- Leads a live, water-cooled copper rod of 40 mm through the double wall of a vacuum furnace, insulated and gas-tight.
- Radii from the furnace's axis: inner wall 780 to 792, jacket 815 to 821; the port passes both tightly.
- The rod goes in from inside. Its collar, 56 across, ends at 865. Between collar and port lies a PTFE bush, 64 across and 5 thick; a second one lies outside, against a face at 905. Their spigots, 48.9 x 13, point at each other and keep an O-ring 40 x 6 between them. A nut outside draws all this together.
- 1,730 A alternating at 50 V; the port must stay dead and cool.
- Vacuum to 1.47 bar gauge, with hydrogen, chlorosilane and HCl; water between the walls.
- 36 a year.

The port is the steel housing of the rod's seal. I turn it from 316L bar, which resists the gas. It is also non-magnetic; a magnetic steel round 1,730 A of alternating current would heat up.

The gland is a bore of 49 between radii 870 and 905. Round a rod of 40 it leaves 4.5, which squeezes the cord of 6 by 25%. Gland and outer face are finished in one chucking, so that the nut pulls the bushes square. Chamfers of 2 and 1 lead the spigots in.

Inside the gland the bore opens to 70. The 64 bush passes through it, and the live collar stays 7 from the steel all round. The step at 870 is the seat that the collar pulls against.

The seal so lies about 65 outside the jacket, away from the hot zone. The stub is 90 across, with 10 of wall where it crosses the water, and ends in a flange of 160 x 20.

The model, in build123d:

```python
"""Electrode port. z = 0 on its outer face, 905 from the furnace's axis; z points outward."""

from build123d import *

PORT_U = 779
ELECTRODE_PORT_D = 90
GLAND_D = 49
COLLAR_U = 865
BUSH_T = 5
GLAND_U = 905
COLLAR_ROOM = 70
GLAND_FLANGE_D = 160
GLAND_FLANGE_T = 20
LOW = (Align.CENTER, Align.CENTER, Align.MIN)


def stepped(*steps, bores=(), chamfers=()):
    """A turned piece: steps and bores are (diameter, from z, to z), chamfers (diameter, z, size)."""
    with BuildPart() as piece:
        for rounds, mode in ((steps, Mode.ADD), (bores, Mode.SUBTRACT)):
            for d, z0, z1 in rounds:
                with Locations((0, 0, z0)):
                    Cylinder(d / 2, z1 - z0, align=LOW, mode=mode)
        for d, z, size in chamfers:
            chamfer(piece.edges().filter_by(GeomType.CIRCLE).sort_by(lambda rim: rim.distance_to((d / 2, 0, z)))[0], size)
    return piece.part


inner, seat = PORT_U - GLAND_U, COLLAR_U + BUSH_T - GLAND_U

result = stepped((ELECTRODE_PORT_D, inner, 0), (GLAND_FLANGE_D, -GLAND_FLANGE_T, 0), bores=[(GLAND_D, inner, 0), (COLLAR_ROOM, inner, seat)],
               chamfers=[(GLAND_D, 0, 2), (GLAND_D, seat, 1), (GLAND_FLANGE_D, 0, 1)])
```
